This part joins a torque reaction arm to a wall, post or trolley; 150 are needed a year for indoor assembly halls. Take the centre of its rear face as datum, x sideways and y up. The customer's flat face has M8 threads at x = ±35, y = 0, and nothing may stand proud towards it. On the front sits a steel fork with a foot 50 mm wide and 30 mm high. The fork has a 9 mm hole at the centre and 4 mm locating holes at (−12.5, −9) and (12.5, 9). The arm applies 293 N sideways, 120 mm in front of the datum, and up to 75 Nm of upward pitching, taken at the datum, when it is lifted against its stop. If the arm drops with an unhooked tool on it, its telescope runs out and pulls down with up to 2.9 kN, 90 mm in front of the datum.

The run-out governs: 2.9 kN x 90 mm = 261 Nm. The mounting screws lie at mid-height, so on a plate 45 mm high they work on a 22.5 mm lever: 261/0.0225 = 11.6 kN, or 5.8 kN on each of two M8. Screws of class 8.8, tightened to 25 Nm, clamp with about 16 kN each, so they hold. Lifting against the stop asks 75/0.0225 = 3.3 kN of the pair. The side load gives 293 x 0.12 = 35 Nm, but its lever is 80 mm, so it asks only 0.44 kN.

I choose S355, laser-cut from 10 mm plate, drilled and zinc plated. At 90 x 45 mm the outline leaves 5.5 mm beside each 9 mm mounting hole. An M8 cap head there clears the fork's foot by 3.5 mm.

The fork's central bolt enters from behind. Its countersink keeps the rear face flat and leaves about 5.5 mm of straight hole under the head. Two 4 mm holes take pins that stop the fork turning about that single bolt. The corners are cut by 5 mm, and two 5 mm holes lie 17 mm above and below the centre.

CAD program (build123d, mm):

```python
"""Base plate."""

from build123d import *

CLEAR = {3: 3.4, 4: 4.5, 6: 6.6, 8: 9, 10: 11}
SUNK_HEADS = {6: (13.44, 4), 8: (17.92, 5)}  # ISO 10642: head, key
PLATE_L, PLATE_W, PLATE_T, PLATE_CORNER = 90, 45, 10, 5
MOUNT_SPOTS = [(-35, 0), (35, 0)]  # for two M8
PEG_D, PEG_SPOTS = 5, [(0, -17), (0, 17)]
CLOCK_D, CLOCK_SPOTS = 4, [(-12.5, -9), (12.5, 9)]
BASE_BOLT = 8
DOWN = (Align.CENTER, Align.CENTER, Align.MAX)


def face_at(point, normal):
    return Plane(origin=point, z_dir=normal).location


def countersink(d):
    Cone(0, d / 2, d / 2, align=DOWN, mode=Mode.SUBTRACT)


def plate_outline():
    with BuildSketch() as outline:
        Rectangle(PLATE_L, PLATE_W)
        chamfer(outline.vertices(), PLATE_CORNER)
    return outline.sketch


with BuildPart() as plate:
    extrude(plate_outline(), PLATE_T)
    for d, spots in ((CLEAR[8], MOUNT_SPOTS), (PEG_D, PEG_SPOTS), (CLOCK_D, CLOCK_SPOTS), (CLEAR[BASE_BOLT], [(0, 0)])):
        with Locations(*spots):
            Hole(d / 2)
    with Locations(face_at((0, 0, 0), (0, 0, -1))):
        countersink(SUNK_HEADS[BASE_BOLT][0])

result = plate.part
```
